The base jaw carries one finger of a three-jaw gripper and slides 2.6 mm outward from closed. Zero height is the finger face; radii are from the gripper's centre, jaw closed.

- Guide: an aluminium slot 7.1 mm wide, from the housing's face at height 1.0 to its floor at 9.8, ending at radius 32.5. Each side has three grooves at heights 3.9, 6.2 and 8.5, 1.5 mm high at the mouth and 1.5 mm deep, with 15° flanks. The slot's lips just below the grooves at 3.9 are bevelled, 0.25 mm wide and 0.32 mm high.
- Drive: a T-shaped hook at 40° to the centre line, rising away from the centre. Neck 2.6 mm wide and 2.6 mm long, head 5 mm wide and 2.5 mm thick. Its foot is at radius 9, height 5.3. It pulls with 260 N along the axis.
- A cover, up to height 2.0, reaches radius 13.9.
- Finger: two M2.5 screws 8 mm apart, with 4 mm sleeves 2 mm deep.

Finger moments reach 12 Nm along the stroke and 10 Nm across. Quantity: 3,600 a year, all interchangeable.

Ribs that slide under 12 Nm need a hard, accurate surface, so the jaw is milled from 16MnCr5, case-hardened and ground on all twelve flanks. Grinding holds the play to 0.04 mm at every flank, so the three ribs share the load and jaws can be exchanged.

The core is 6.9 mm wide and the ribs measure 10.0 mm over their tips. The foremost rib roots have a 0.5 mm radius, because the finger's moment acts there first. The rib ends are chamfered to enter the guide.

The inner end is cut at 40 degrees and holds the T-slot. It is broached before hardening and has 0.04 mm of play on each driving face. Below height 2.2 mm the nose is cut back to radius 15.7, so it passes under the cover.

The finger holes lie at radii 19.3 and 27.3. They are drilled 7 mm deep, which leaves about 0.9 mm between the inner one and the T-slot.

The model, in OpenSCAD:

```openscad
// Base jaw.

$fn = 96;
EPS = 0.01;

EDGE = 0.3;
SMALL_EDGE = 0.2;
WEDGE_ANGLE = 40;
SLOT_W = 7.1;
SLOT_FLOOR_Z = 9.8;
RIB_COUNT = 3;
RIB_PITCH = 2.3;
RIB_FIRST_Z = 3.9;
RIB_H = 1.5;
FLANK_ANGLE = 15;
GROOVE_MOUTH = 1.5;
GUIDE_PLAY = 0.04;  // alike at the tips and all twelve flanks, which are ground, so that all ribs bear; the slot's anodising and the jaw's phosphate take up 0.016
RIB_LEAD = 0.5;  // lead-in at the ribs' inner ends, which go in first
CORE_PLAY = 0.1;  // beside and under the jaw's core
RIB_ROOT_R = 0.5;  // at the front ribs, which take the fingers' moment; the slot's lips are relieved for it
WEDGE_Z = 5.3;
WEDGE_D = 38;
WEDGE_RING_D = 16;
WEDGE_FOOT_R = 9;  // where the slope under the hook starts, at height WEDGE_Z
HOOK_W = 5;
HOOK_T = 2.5;
NECK_W = 2.6;
NECK_L = 2.6;
HOOK_PLAY = 0.04;  // on each driving face; it takes up what the T-slot moves in the quench
HOOK_ROOM = 0.15;  // beside the hook and its neck, over the wedge's foot, and as radius in the T-slot's corners
JAW_W = SLOT_W - 2 * CORE_PLAY;
JAW_OVER_RIBS = SLOT_W + 2 * (RIB_H - GUIDE_PLAY);
JAW_H = SLOT_FLOOR_Z - CORE_PLAY;
JAW_END_R = 30.2;
JAW_STEP_R = 15.7;
JAW_EDGE = 0.4;
JAW_NOSE_Z = 2.2;
JAW_NOSE_R = 8.6;
FINGER_HOLE_RS = [19.3, 27.3];
FINGER_SEAT_D = 4;  // for 4 mm centring sleeves
FINGER_SEAT_DEPTH = 2;
FINGER_THREAD = 2.5;  // M2.5
FINGER_TAP_DEPTH = 6.2;
FINGER_DRILL_DEPTH = 7;
TAP_DRILL = 2.05;

// Half the height of a guide groove, at y from the middle of the slot.
function groove_half(y) = GROOVE_MOUTH / 2 - (y - SLOT_W / 2) * tan(FLANK_ANGLE);

// Points of an arc from angle a to angle b.
function arc(centre, r, a, b, steps = 24) =
    [for (i = [0:steps]) let (t = a + (b - a) * i / steps) centre + r * [cos(t), sin(t)]];

// Section (y, z) of the jaw that runs in the toothed slot.
module guide_outline() {
    root = JAW_W / 2;
    tip = SLOT_W / 2 + RIB_H - GUIDE_PLAY;
    corner_z = RIB_FIRST_Z - groove_half(root) + GUIDE_PLAY;
    fillet_z = corner_z - RIB_ROOT_R / tan((90 + FLANK_ANGLE) / 2);
    half = concat(
        [[root - JAW_EDGE, 0], [root, JAW_EDGE]],
        // The lower root of the first rib is rounded
        arc([root + RIB_ROOT_R, fillet_z], RIB_ROOT_R, 180, 90 + FLANK_ANGLE),
        [for (i = [0:RIB_COUNT - 1], p = [[root, -1], [tip, -1], [tip, 1], [root, 1]])
            if (i > 0 || p != [root, -1])
                [p[0], RIB_FIRST_Z + i * RIB_PITCH + p[1] * (groove_half(p[0]) - GUIDE_PLAY)]],
        [[root, JAW_H]]
    );
    polygon(concat(half, [for (i = [len(half) - 1:-1:0]) [-half[i][0], half[i][1]]]));
}

// Both ends of the ribs are chamfered
module plan() {
    y = JAW_OVER_RIBS / 2;
    half = [
        [JAW_NOSE_R, y - RIB_LEAD],
        [JAW_NOSE_R + RIB_LEAD + EPS, y + EPS],
        [JAW_END_R - EDGE - EPS, y + EPS],
        [JAW_END_R, y - EDGE]
    ];
    polygon(concat(half, [for (i = [3:-1:0]) [half[i][0], -half[i][1]]]));
}

// The nose steps down to pass under the cover
module side_view() {
    polygon(concat(
        [[JAW_NOSE_R, JAW_NOSE_Z]],
        arc([JAW_STEP_R - RIB_ROOT_R, JAW_NOSE_Z - RIB_ROOT_R], RIB_ROOT_R, 90, 0),
        [
            [JAW_STEP_R, JAW_EDGE],
            [JAW_STEP_R + JAW_EDGE, 0],
            [JAW_END_R - JAW_EDGE, 0],
            [JAW_END_R, JAW_EDGE],
            [JAW_END_R, JAW_H + EPS],
            [JAW_NOSE_R, JAW_H + EPS]
        ]
    ));
}

// Slanted nose with a lead-in for the ribs that end on it, and the T-slot for the hook;
// a section across the slope, with its height counted outward from the wedge's foot.
module slope_section() {
    translate([-WEDGE_D / 2, HOOK_ROOM - WEDGE_RING_D / 2])
        square([WEDGE_D, WEDGE_RING_D / 2]);
    for (side = [0, 1])
        mirror([side, 0])
            translate([JAW_OVER_RIBS / 2, HOOK_ROOM])
                polygon([
                    [-2 * RIB_LEAD, -RIB_LEAD],
                    [RIB_LEAD, -RIB_LEAD],
                    [RIB_LEAD, 2 * RIB_LEAD]
                ]);
    translate([-NECK_W / 2 - HOOK_ROOM, 0])
        square([NECK_W + 2 * HOOK_ROOM, NECK_L]);
    translate([0, NECK_L + HOOK_T / 2])
        offset(r = HOOK_ROOM)
            square([HOOK_W, HOOK_T + 2 * HOOK_PLAY - 2 * HOOK_ROOM], center = true);
}

// A finger thread under its sleeve seat, with a 140 degree point, upward from z = 0.
module finger_hole() {
    seat_r = FINGER_SEAT_D / 2;
    drill_r = TAP_DRILL / 2;
    rotate_extrude()
        polygon([
            [0, -EPS],
            [seat_r + SMALL_EDGE + EPS, -EPS],
            [seat_r, SMALL_EDGE],
            [seat_r, FINGER_SEAT_DEPTH],
            [FINGER_THREAD / 2, FINGER_SEAT_DEPTH],
            [FINGER_THREAD / 2, FINGER_TAP_DEPTH],
            [drill_r, FINGER_TAP_DEPTH],
            [drill_r, FINGER_DRILL_DEPTH],
            [0, FINGER_DRILL_DEPTH + drill_r * tan(20)]
        ]);
}

module jaw() {
    difference() {
        intersection() {
            rotate([90, 0, 90])
                linear_extrude(JAW_END_R + 1)
                    guide_outline();
            translate([0, 0, -EPS])
                linear_extrude(JAW_H + 2 * EPS)
                    plan();
            rotate([90, 0, 0])
                linear_extrude(2 * SLOT_W, center = true)
                    side_view();
        }
        translate([WEDGE_FOOT_R, 0, WEDGE_Z])
            rotate([0, 90 + WEDGE_ANGLE, 0])
                rotate([90, 0, 90])
                    linear_extrude(WEDGE_D, center = true)
                        slope_section();
        for (r = FINGER_HOLE_RS)
            translate([r, 0, 0])
                finger_hole();
    }
}

jaw();
```
